Where a robot's wiring crosses from its shoulder into the moving arm, it lies in a loose loop on the right side of the shoulder. This cover protects that loop and comes off for service.

Datum: the shoulder axis and the machined side face; x forward, z up, in mm.
- Edge of the face: a line drawn tightly round circles (x, z, radius) (0, 0, 74), (−62, −116, 16) and (36, −116, 16). The rim is 6 wide, with a round boss of 12 diameter at each thread, all under foam squeezed to 1.
- M4 threads: (0, 67), (±58, 33.5), (−68.5, −42), (60, −42), (−68, −121), (42, −121).
- The loop is 15 thick, stands up to 13.5 above the face, and moves as the arm swings. It must not rub.
- A small plate over two lifting threads takes the face from z −137 down.
- Dust, knocks, wiping with cleaners.
- Yearly need: 1,500.

The moving loop sets the height. With a summit 25 mm above the seat, a 2.5 mm wall and 1 mm of foam, the inside lies 23.5 mm over the face at the middle. That leaves about 9 mm above the loop's highest point, room for it to shift without rubbing.

I mould the cover in PC-ABS, which is tough and comes out of the mould in its final colour. The outside is part of a sphere of 560 mm radius, so the 206 × 152 mm shell is stiff without ribs that could catch a wire. Its sides lean 3° for the mould, and the outer edge is rounded 8 mm. The lower edge ends at z −132, 5 mm above the small plate.

Seven wells bring the screw heads down onto 3 mm floors at the seat, close to the foam they must squeeze. The gate lies on the lower edge, where its mark shows least.

The model, in build123d:

```python
"""Right shoulder cover.

The origin lies 400 below the shoulder axis, on the robot's middle plane. The cover is drawn for the left side
and mirrored, so its seat lies at y = -98 and its summit at y = -123.
"""

import math
from build123d import *

SHOULDER_HEIGHT = 400
CLEARANCE = {3: 3.4, 4: 4.5, 5: 5.5, 6: 6.6, 8: 9}
CAP_HEAD = {3: (5.5, 2.5), 4: (7, 3), 5: (8.5, 4), 6: (10, 5), 8: (13, 6)}  # ISO 4762: head, key
COVER_WALL = 2.5


def polar(radius, angle, centre=(0, 0)):
    return centre[0] + radius * math.cos(math.radians(angle)), centre[1] + radius * math.sin(math.radians(angle))


def grown(circles, by):
    return [(u, v, r + by) for u, v, r in circles]


CHEEK_RADIUS = 74
CHEEK_FACE = 98
J2_AXIS = (0, SHOULDER_HEIGHT)
CHEEK_COVER = [(-62, 284, 16), (36, 284, 16), (*J2_AXIS, CHEEK_RADIUS)]
CHEEK_CROWN = (-4, 390, 123, 560)  # x and z of its summit, its y, its radius
CHEEK_SCREWS = [*(polar(67, angle, J2_AXIS) for angle in (30, 90, 150)), (-68.5, 358), (60, 358), (-68, 279), (42, 279)]


def tangents(circles):
    """For each circle of an outline: where the outline meets it, a point on the arc, and where it leaves."""
    ways = []
    for (u0, v0, r0), (u1, v1, r1) in zip(circles, circles[1:] + circles[:1]):
        ways.append(math.degrees(math.atan2(v1 - v0, u1 - u0) - math.acos((r0 - r1) / math.hypot(u1 - u0, v1 - v0))))
    arcs = []
    for (u, v, r), come, go in zip(circles, ways[-1:] + ways, ways):
        turn = (go - come) % 360 if r > 0 else -((come - go) % 360)
        arcs.append([polar(r, come + turn * share, (u, v)) for share in (0, 0.5, 1)])
    return arcs


def outline(circles):
    if len(circles) == 1:
        return Face(Wire.make_circle(circles[0][2], Plane(origin=(*circles[0][:2], 0))))
    arcs = tangents(circles)
    return Face(Wire([edge for arc, after in zip(arcs, arcs[1:] + arcs[:1]) for edge in (Edge.make_three_point_arc(*arc), Edge.make_line(arc[2], after[0]))]))


def across(axis, level):
    """The plane square to an axis. Its two coordinates are the other two of x, y, z, in that order."""
    return dict(X=Plane.YZ.offset(level), Y=Plane.XZ.offset(-level), Z=Plane.XY.offset(level))[axis]


def direction(way):
    return Vector(*(int(way[0] + "1") * (axis == way[1]) for axis in "XYZ"))


def spot(way, level, point=(0, 0), turn=0):
    """A place on a face, with z pointing out of it."""
    plane = across(way[1], level)
    return Plane(plane.from_local_coords(point), plane.x_dir, direction(way)).location * Rot(0, 0, turn)


def dome(circles, seat, crown, edge, wall=0):
    """A crowned cover of the left side as a solid; with wall, the room under it."""
    x, z, summit, radius = crown
    with BuildPart() as form:
        extrude(across("Y", seat) * outline(grown(circles, -wall)), amount=seat - summit - 2, taper=3)
        with Locations((x, summit - radius, z)):
            Sphere(radius - wall, mode=Mode.INTERSECT)
        fillet(form.faces().filter_by(GeomType.SPHERE).edges(), edge - wall)
    return form.part


def cover_forms(outer, inner, seat, screws, m, side):
    well, floor, up = CAP_HEAD[m][0] / 2 + 0.4, m - 1, (Align.CENTER, Align.CENTER, Align.MIN)
    with BuildPart() as outside:
        add(outer)
        with Locations(*(spot("+Y", seat + floor, screw) for screw in screws)):
            Cone(well, well + 0.5, 28, align=up, mode=Mode.SUBTRACT)
            Cylinder(CLEARANCE[m] / 2, 2 * floor + 2, mode=Mode.SUBTRACT)
    with BuildPart() as room:
        add(inner)
        with Locations(*(spot("+Y", seat - 1, screw) for screw in screws)):
            Cone(well + 1.7, well + 2.2, 28, align=up, mode=Mode.SUBTRACT)
    return [form.part if side > 0 else form.part.mirror(Plane.XZ) for form in (outside, room)]


def shoulder_cover_forms(side):
    return cover_forms(*(dome(CHEEK_COVER, CHEEK_FACE, CHEEK_CROWN, 8, wall) for wall in (0, COVER_WALL)), CHEEK_FACE, CHEEK_SCREWS, 4, side)


def shell(outside, room):
    with BuildPart() as cover:
        add(outside)
        add(room, mode=Mode.SUBTRACT)
    return cover.part


result = shell(*shoulder_cover_forms(-1))
```
